Carries a robotic mower's blade motor and moves up and down with it. Datum: spindle axis on the cutting plane, x forward, z up, mm.
- Motor: 57 across, 76 long, face at z 31, pilot 22, four M4 on a 36 circle; O-ring of 45 bore, 1.5 cord, round the screws.
- Below, at z 28: blade shield, six 4.2 screws on a 70 circle; it clamps a rubber seal from radius 39.2 outward.
- Passes a fixed ring of 112 bore, whose top reaches z 109 at the lowest setting.
- Guide rods, 8 mm, at (−78, ±48). One takes two bushes, 12 × 8; the other only prevents turning.
- End stops meet it at the rods, at z 98 and z 132.
- Lift nut at (−92, 0): 12 mm body, two M4 at y ±10.5, flange face at z 110; stall force 600 N.
- Magnet 6 × 3 at (−108, 36), z 105.
- Wet below, dry above. 10,000 a year.

Motor, guides and nut must hold their places to one another, so cup and arm are one injection moulding. PA6-GF30 gives the stiffness and stands the motor's heat.

The cup is 84 mm across at its foot and widens 1 degree upward, well inside the 112 mm ring. Its wall leaves room beside the motor for the six shield bosses, which are blind, so their screws open no way for water. The motor's own screws pass through the floor; a groove for the O-ring surrounds them.

The arm leaves the cup at z 110, 1 mm over the fixed ring at the lowest setting. It is 3 mm thick, with ribs up to z 130 toward rods and nut, because a stall puts 600 N between them.

One ear holds both bushes at its ends, z 98 to 132, as far apart as the stops allow. The other has a slot of 8.2 × 9.2 mm at its narrow end, longer across the mower, so small errors in rod spacing cannot jam it.

The part in CadQuery (millimetres):

```python
"""Motor cup."""

import math
import cadquery as cq

WALL = 3
DRAFT = 0.6  # ribs, bosses and pockets
BOSS = 8.6
PILOT = 3.3
LEAD_IN = 0.6  # at the mouths of seats
O_RING, GLAND, GLAND_WIDE = 1.5, 1.2, 2  # the cord of the O-rings behind screw holes, and the room that it has
CUT_X = 190  # the spindle, ahead of the drive axle; RODS, SCREW_X and HOME count from that axle too, and on_cup brings them to the spindle
SHIELD_PCD = 70
CUP_R, CUP_Z, CUP_TOP, CUP_ARM, CUP_EARS = 42, 28, 132, 110, 98
BLADE_MOTOR_SEAL = 45  # the bore of the O-ring round its screws
BLADE_MOTOR_PILOT = 22
BLADE_MOTOR_PCD = 36
RODS = [(112, y) for y in (48, -48)]
ROD = 8
BUSH_GRIP = 0.12
BUSH, EARS, ROD_SLOT = (8, 12, 8), (17.5, 15), (8.2, 9.2)  # the cup runs on the first rod, and a slot on the second keeps it from turning
SCREW_X = 98
NUT, NUT_SCREWS = (29, 5, 12, 14), [(0, 10.5), (0, -10.5)]  # flange, its thickness; body, length
HOME = (82, 36)
MAGNET = (6, 3)


def grown(height, draft):
    return abs(height) * math.tan(math.radians(draft))


def peg(d, root, tip, draft=DRAFT, at=(0, 0)):
    """A round boss, or a core pin, along z: d across at its tip, and wider toward its root."""
    return cq.Solid.makeCone(d / 2 + grown(tip - root, draft), d / 2, abs(tip - root),
                             cq.Vector(*at, root), cq.Vector(0, 0, tip - root))


def rod(d, start, end, points=((0, 0),)):
    return cq.Workplane("XY", origin=(0, 0, start)).pushPoints(list(points)).circle(d / 2).extrude(end - start)


def pilot(mouth, end, d=PILOT, at=(0, 0)):
    """The cored hole that a screw forms its thread in."""
    return peg(d - 2 * grown(end - mouth, DRAFT), mouth, end, at=at)


def rib(start, end, root, tip, thick):
    """A rib from one point of the plan to another."""
    (x0, y0), (x1, y1) = start, end
    length, more = math.hypot(x1 - x0, y1 - y0), grown(tip - root, DRAFT)
    place = cq.Plane(origin=((x0 + x1) / 2, (y0 + y1) / 2, root), xDir=(x1 - x0, y1 - y0, 0), normal=(0, 0, 1))
    return (
        cq.Workplane(place)
        .rect(length + 2 * more, thick + 2 * more)
        .workplane(offset=tip - root)
        .rect(length, thick)
        .loft(ruled=True)
    )


def polar(radius, count, start=0):
    return [(radius * math.cos(a), radius * math.sin(a)) for a in (math.radians(start + 360 * k / count) for k in range(count))]


def shifted(points, by):
    return [(x + by[0], y + by[1]) for x, y in points]


def seat(d, floor, mouth, at=(0, 0)):
    """A bore with a lead-in at its mouth."""
    way = math.copysign(LEAD_IN, mouth - floor)
    return (
        cq.Workplane("XZ", origin=(at[0], at[1], 0))
        .polyline([(0, floor), (d / 2, floor), (d / 2, mouth - way), (d / 2 + LEAD_IN * 0.6, mouth), (0, mouth)])
        .close()
        .revolve(360, (0, 0, 0), (0, 1, 0))
    )


def slot_outline(more):
    return (
        cq.Sketch()
        .rect(ROD_SLOT[0] + 2 * more, ROD_SLOT[1] + 2 * more)
        .vertices()
        .fillet(ROD / 2 - 0.5 + more)
    )


SHIELD_HOLES = polar(SHIELD_PCD / 2, 6, 30)


def on_cup(points):
    return shifted(points, (-CUT_X, 0))


def make_motor_cup():
    floor, plate = CUP_Z + WALL, CUP_ARM + WALL
    (ear_x, ear_y), (screw, home) = on_cup(RODS)[0], on_cup([(SCREW_X, 0), HOME])
    cup = cq.Workplane(obj=peg(2 * CUP_R, CUP_ARM, CUP_Z, 1)).union(
        peg(2 * (CUP_R + grown(CUP_ARM - CUP_Z, 1) - grown(CUP_TOP - CUP_ARM, DRAFT)), CUP_ARM, CUP_TOP))

    # The arm that reaches back to the guide rods, the lift nut and the magnet
    arm = (
        cq.Workplane("XY", origin=(0, 0, CUP_ARM))
        .polyline([(-10, CUP_R - 2), (ear_x, ear_y + 5), (home[0] - 6, home[1] + 6), (home[0] - 6, home[1] - 8), (screw[0] - 12, 14),
                   (screw[0] - 12, -14), (ear_x - 6, -ear_y),
                   (ear_x, -ear_y - 5), (-10, 2 - CUP_R)])
        .close()
        .extrude(WALL)
    )
    cup = cup.union(arm)
    for side in (1, -1):
        for start in ((-10, side * (CUP_R - 6)), (-CUP_R + 4, side * 6)):
            cup = cup.union(rib(start, (ear_x, side * ear_y), plate - 1, CUP_TOP - 2, 2.4))
    cup = cup.union(rib((ear_x + 2, ear_y), (ear_x + 2, -ear_y), plate - 1, CUP_TOP - 2, 2.4))
    for y in (17, -17):
        cup = cup.union(rib((screw[0] - 7, y), (-CUP_R + 5, y), plate - 1, CUP_TOP - 2, 2.4))
    for spot, d in zip(on_cup(RODS), EARS):
        cup = cup.union(peg(d, CUP_ARM, CUP_TOP, at=spot)).union(peg(d, CUP_ARM, CUP_EARS, at=spot))

    bush = (ear_x, ear_y)
    cup = (
        cup.cut(seat(BUSH[1] - BUSH_GRIP, CUP_TOP - BUSH[2], CUP_TOP, bush))
        .cut(seat(BUSH[1] - BUSH_GRIP, CUP_EARS + BUSH[2], CUP_EARS, bush))
        .cut(peg(ROD + 1.6, CUP_TOP, CUP_EARS, 1, bush))
    )
    height = CUP_TOP - CUP_EARS
    slot = (
        cq.Workplane("XY", origin=(ear_x, -ear_y, CUP_EARS))
        .placeSketch(slot_outline(0), slot_outline(grown(height, DRAFT)).moved(cq.Location(cq.Vector(0, 0, height))))
        .loft(ruled=True)
    )
    cup = cup.cut(slot)
    cup = cup.cut(peg(2 * (CUP_R - WALL), CUP_TOP, floor, 1))

    cup = cup.cut(rod(NUT[2] + 0.2, CUP_ARM, plate, [screw])).cut(rod(4.4, CUP_ARM, plate, shifted(NUT_SCREWS, screw)))
    cup = (
        cup.union(peg(MAGNET[0] + 4, CUP_ARM + 1, CUP_ARM - 5, at=home))
        .cut(rod(MAGNET[0] + 0.15, CUP_ARM - 5, CUP_ARM - 5 + MAGNET[1], [home]))
        .cut(rod(MAGNET[0] - 2, CUP_ARM - 5, CUP_ARM, [home]))
    )
    gland = (
        cq.Workplane("XY", origin=(0, 0, floor - GLAND))
        .circle((BLADE_MOTOR_SEAL + O_RING + GLAND_WIDE) / 2)
        .circle((BLADE_MOTOR_SEAL + O_RING - GLAND_WIDE) / 2)
        .extrude(GLAND)
    )
    cup = cup.cut(gland)
    for spot in SHIELD_HOLES:
        cup = cup.union(peg(BOSS, floor - 1, CUP_Z + 16, at=spot)).cut(pilot(CUP_Z, CUP_Z + 13, at=spot))
    return (
        cup.cut(seat(BLADE_MOTOR_PILOT + 0.1, CUP_Z, floor))
        .cut(rod(4.4, CUP_Z, floor, polar(BLADE_MOTOR_PCD / 2, 4)))
    )


result = make_motor_cup()
```
